In a small 24 V motor, each end of the stator's iron stack needs a part that fixes the stack's angle to its neighbours; at the rear it also keeps the coil's crossing turns off the steel. The stack is a ring of 20.9 x 16 mm in a 21 mm tube, and a thin liner of 15.96 mm runs through its bore. Measured from the part's outer face, the neighbours have notches 2.5 mm wide and 2.15 mm deep. At the front the notch is in a steel skirt of 9 to 10.49 mm radius. At the rear it is in a plastic ring of 9.65 to 10.4 mm radius, and in line with it the coil head has a dent of the same width and depth, down to 8.95 mm radius, with its two inner corners rounded to 0.5 mm. The winding reaches 125 °C, with short peaks near 150 °C. The same part serves both ends, so 40,000 are needed a year.

Forty thousand thin rings a year with a lug on one face suit a small mould. PPS with 40 % glass stays stiff at 150 °C and insulates, so the same piece does both jobs.

The ring is 0.8 mm thick and 20.8 mm across, just inside the tube. Its 16.1 mm bore clears the liner by 0.07 mm all round and hides nearly the whole end of the stack.

One lug, 2.2 mm wide and 2 mm high, has 0.15 mm of play a side in the notches. Its inner face lies at 9.1 mm radius and its outer one follows the rim at 10.4 mm. That makes it 1.3 mm thick, enough to reach the plastic ring and the coil's dent at once at the rear. Its two upright inner edges are rounded to 0.35 mm, which keeps the 0.15 mm round the dent's corners too. Sharp ones would clear them by only 0.005 mm, less than a moulding can hold, and could scrape the coil's wire. The top is chamfered 0.3 mm along both sides and round the inner face, to find the notch and the dent. The lug only sets the angle, and the motor's torque doesn't pass through it.

CAD program (CadQuery, mm):

```python
"""End insulator. z = 0 lies on the stack; the lug stands at +x."""

import cadquery as cq

LEAD_IN = 0.3
INSULATOR_T = 0.8
INSULATOR_D = 20.8
INSULATOR_BORE = 16.1
KEY_W = 2.2
LUG_R = 9.1  # inner face
LUG_H = 2  # ends 0.15 short of the notches' floor
LUG_CORNER = 0.35  # keeps 0.15 to the 0.5 corners of the coil's dent


def ring(outside, bore, length):
    return cq.Workplane("XY").circle(outside / 2).circle(bore / 2).extrude(length)


lug = (
    cq.Workplane("XY", origin=(LUG_R, 0, INSULATOR_T))
    .box(KEY_W, KEY_W, LUG_H, centered=(False, True, False))
    .edges("|Z")
    .fillet(LUG_CORNER)
    .faces(">Z")
    .edges()
    .chamfer(LEAD_IN)  # runs on round the inner face
    .intersect(cq.Workplane("XY").circle(INSULATOR_D / 2).extrude(INSULATOR_T + LUG_H))
)

insulator = ring(INSULATOR_D, INSULATOR_BORE, INSULATOR_T).union(lug)

result = insulator
```
